- Job: front bumper of a round robot sweeper; it takes each knock and passes it to the body.
- Knock: 0.24 kg at 0.17 m/s, about 3.5 mJ, many times a day, anywhere on the front.
- Datum: floor under the robot's centre; x forward, z up, mm.
- Body wall behind it: radius 74 at z 10, leaning in 0.6° up to z 46.5.
- Outside must follow the robot's 80 radius; the rear rim's rounded ends begin at about x 0 on the outside and x 3.5 at the body wall, and a visible gap is wanted.
- At ±40° and ±75° the body wall has slots open at the bottom, 1.8 wide at their top, z 15.1. Behind them stands the chassis lip, radius 71.15 to 72.35, top z 12.4, notched 1.55 wide down to z 10. The chassis floor's top is z 9.4.
- Body and chassis are screwed together after this piece is in place.
- Dry rooms, furniture and skirting boards.
- 100,000 a year.

The knock is light but can land anywhere, so I use a thin skin backed by ribs. The band is moulded in ABS with a 1.4 mm outer wall, and a top flange reaches in to radius 74.7. It is open below, so the core fills the hollow and draws straight out.

Six ribs, 1.8 mm thick at the flange, reach in close to the body. Two stand near the front at ±13°, with 0.5 mm to the wall at their lower ends. Four stand at the slots and meet the wall just above them, where the gap is 0.4 mm. So a knock goes through the ribs to the wall.

The four outer ribs end in T-shaped tabs. The neck, 1.2 mm thick, passes slot and notch, and a 5 mm head sits 0.25 mm behind the chassis lip. Notch and slot trap the tabs when the case is closed, so the band needs no screws. Its ends start at x 10, which leaves the gap to the rear rim.

CAD program (build123d, mm):

```python
"""Bumper band."""

from functools import cache
from math import radians, tan
from build123d import *

WALL = 1.4
THIN = 1.2
DRAFT, SKIN_DRAFT = 0.8, 0.6
BODY_R = 80
SKIRT_Z = 10
RIM_Z, RIM_INNER_R, RIM_CHAMFER = 49, 74.7, 0.7
BUMPER_END_X = 10.5
END_SLANT = 2.6
DRUM_R = 74
DECK_Z = 50
TAB_ANGLES, TAB_TOP, TAB_HEAD_R, TAB_HEAD_W = (-75, -40, 40, 75), 15, 70.9, 5
FRONT_RIB_ANGLES, FRONT_RIB_Z = (-13, 13), 20
BAND_FOOT_R = RIM_INNER_R - (RIM_Z - SKIRT_Z) * tan(radians(SKIN_DRAFT))
ADD, CUT, KEEP = Mode.ADD, Mode.SUBTRACT, Mode.INTERSECT


def lean(height, angle=DRAFT):
    """How far a drafted wall moves over that height."""
    return height * tan(radians(angle))


def rounded(x0, x1, y0, y1, r=0):
    with BuildSketch() as sketch:
        with Locations(((x0 + x1) / 2, (y0 + y1) / 2)):
            Rectangle(abs(x1 - x0), abs(y1 - y0))
        if r:
            fillet(sketch.vertices(), r)
    return sketch.sketch


def outline(points, plane=Plane.XY):
    """A closed figure through (u, v) corners; a third number is that corner's radius."""
    with BuildSketch(plane) as sketch:
        with BuildLine():
            Polyline([p[:2] for p in points], close=True)
        make_face()
        for u, v, *r in points:
            if r:
                fillet(sketch.vertices().sort_by_distance((u, v, 0))[0], r[0])
    return sketch.sketch


def drafted(sketch, z0, z1, angle=DRAFT):
    """The sketch at z0, drawn out to z1 and narrowing by the draft."""
    way = (0, 0, 1 if z1 > z0 else -1)
    with BuildPart() as feature:
        extrude(sketch.moved(Pos(0, 0, z0)), amount=abs(z1 - z0), dir=way)
        if angle:
            draft([f for f in feature.faces() if abs(f.normal_at().Z) < 0.01], Plane((0, 0, z0), z_dir=way), angle)
    return feature.part


def spun(points):
    """A profile of (r, z) corners, revolved about z."""
    with BuildPart() as feature:
        revolve(outline(points, Plane.XZ), Axis.Z)
    return feature.part


def pad(sketch, z0, z1, mode=ADD, angle=DRAFT):
    add(drafted(sketch, z0, z1, angle), mode=mode)


def rim_side(end_x, side, inset=0.0):
    """The plan of all that lies ahead of (1) or behind (-1) the slanted ends of a rim."""
    x, slant = end_x + side * inset, END_SLANT / (BODY_R - RIM_INNER_R)
    outer, inner, far = BODY_R + 3, RIM_INNER_R - 3, side * 2 * BODY_R
    ends = [(x + (BODY_R - outer) * slant, outer), (x + (BODY_R - inner) * slant, inner)]
    if side < 0:  # the rear rim ends in a rounded nose
        ends = [(x - 3, outer - 0.5 * inset), (x + END_SLANT, RIM_INNER_R + 2 - 0.5 * inset, 7 - inset), (x + END_SLANT + 0.4, inner)]
    return outline([(far, ends[0][1]), *ends, *[(u, -v, *r) for u, v, *r in ends[::-1]], (far, -ends[0][1])])


def rim_edge(foot, low, top):
    """The (r, z) corners of the chamfer on the outer wall's top edge."""
    r = foot - lean(top - RIM_CHAMFER - low, SKIN_DRAFT)
    return [(r, top - RIM_CHAMFER), (r - RIM_CHAMFER, top)]


def band_bore():
    return spun([(0, SKIRT_Z), (BAND_FOOT_R, SKIRT_Z), (RIM_INNER_R, RIM_Z), (0, RIM_Z)])


def bumper_rib(low):
    with BuildPart() as fin:
        pad(rounded(DRUM_R - 1, BODY_R - 0.75, -0.9, 0.9), RIM_Z - 1, low, ADD, SKIN_DRAFT)
        add(band_bore(), mode=CUT)
    return fin.part


@cache
def make_bumper():
    fin = bumper_rib(SKIRT_Z)
    with BuildPart() as band:
        add(spun([(BAND_FOOT_R, SKIRT_Z), (BODY_R, SKIRT_Z), *rim_edge(BODY_R, SKIRT_Z, RIM_Z), (RIM_INNER_R, RIM_Z, 0.4)]))
        pad(rim_side(BUMPER_END_X - 0.5, 1), SKIRT_Z - 2, DECK_Z, KEEP)
        add(bumper_room(), mode=CUT)
        # Ribs that pass a knock on to the body; the outer ones end in T-shaped tabs
        add([bumper_rib(FRONT_RIB_Z).moved(Rot(0, 0, angle)) for angle in FRONT_RIB_ANGLES])
        for angle in TAB_ANGLES:
            with Locations(Rot(0, 0, angle)):
                add(fin)
                add(drafted(rounded(TAB_HEAD_R - 0.5, BAND_FOOT_R + 0.15, -0.6, 0.6), SKIRT_Z, TAB_TOP))
                add(drafted(rounded(TAB_HEAD_R - THIN, TAB_HEAD_R, -TAB_HEAD_W / 2, TAB_HEAD_W / 2), SKIRT_Z, TAB_TOP))
    return band.part


@cache
def bumper_room(inset=WALL):
    """The hollow of the band, under its top flange and between its end walls."""
    low, top = SKIRT_Z - 1, RIM_Z - 1.4 * inset
    with BuildPart() as room:
        add(spun([(0, low), (BODY_R - inset, low), (BODY_R - inset - lean(top - low, SKIN_DRAFT), top, 0.5), (0, top)]))
        pad(rim_side(BUMPER_END_X - 0.5, 1, inset * 1.1), SKIRT_Z - 2, DECK_Z, KEEP)
    return room.part


result = make_bumper()
```
